The two halves of an aircraft's wing come off for transport. One part stays in the fuselage and carries both halves' bending. Thirty a year.

Measured from the centreline:

- Two clamps, 14 wide with a 28 mm bore, grip it at 64 to each side. They rely on an unbroken surface.
- Each wing half has a tube with a 28.4 mm bore that starts 94 out and rises outward at 3 deg. It is free for 570 of its length.
- The part's line turns from level to that slope about 90 out.
- Bending moment at each clamp: 344 N m.
- Crews slide the wings on in the field, in dust and by poor light.
- From -20 to 40 °C.

The bores ask for a 28 mm round part that is level in the middle and rises by 3 deg at each end. A tube bent in two places does it in one piece, with no joint where the moment is highest.

With a 3 mm wall the section modulus is 1,334 mm³, so 344 N m gives 258 MPa. 6061-T6 yields near 275 MPa and would leave no margin. 7075-T6 yields near 500.

That alloy dislikes tight cold bends. At a radius of 300 mm the outer fibre stretches 14 / 300 = 4.7%, under the 7% or more that it can take. There are no holes, since the clamps hold by grip and glue.

Each leg is 310 long, so about 300 mm lies inside the wing's tube and the forces of the couple stay under 1.2 kN. A 1 mm chamfer on both ends helps to find the bore.

CAD program (build123d, mm):

```python
"""Joiner."""

import functools
import math
from build123d import *

ROOT_Y = 90
INNER_DIHEDRAL = 3
SPAR_Z = 10.5
JOINER_D, JOINER_WALL, JOINER_LEG, JOINER_BEND_R = 28, 3, 310, 300
JOINER_CHAMFER = 1
CUT = Mode.SUBTRACT


def sin(degrees):
    return math.sin(math.radians(degrees))


def cos(degrees):
    return math.cos(math.radians(degrees))


def tan(degrees):
    return math.tan(math.radians(degrees))


def bent_tube(d, wall, spots, radius):
    with BuildPart() as bent:
        with BuildLine() as path:
            FilletPolyline(*spots, radius=radius)
        with BuildSketch(Plane(spots[0], z_dir=Vector(spots[1]) - Vector(spots[0]))):
            Circle(d / 2)
            Circle(d / 2 - wall, mode=CUT)
        sweep(path=path.wire())
    return bent.part


JOINER_KNEE = ROOT_Y - SPAR_Z * tan(INNER_DIHEDRAL / 2)
JOINER_LINE = [(0, s * (JOINER_KNEE + k * JOINER_LEG * cos(INNER_DIHEDRAL)), k * JOINER_LEG * sin(INNER_DIHEDRAL)) for s, k in ((-1, 1), (-1, 0), (1, 0), (1, 1))]


@functools.cache
def make_joiner():
    with BuildPart() as joiner:
        add(bent_tube(JOINER_D, JOINER_WALL, JOINER_LINE, JOINER_BEND_R))
        chamfer([end.outer_wire().edge() for end in joiner.faces().filter_by(GeomType.PLANE)], JOINER_CHAMFER)
    return joiner.part


result = make_joiner()
```
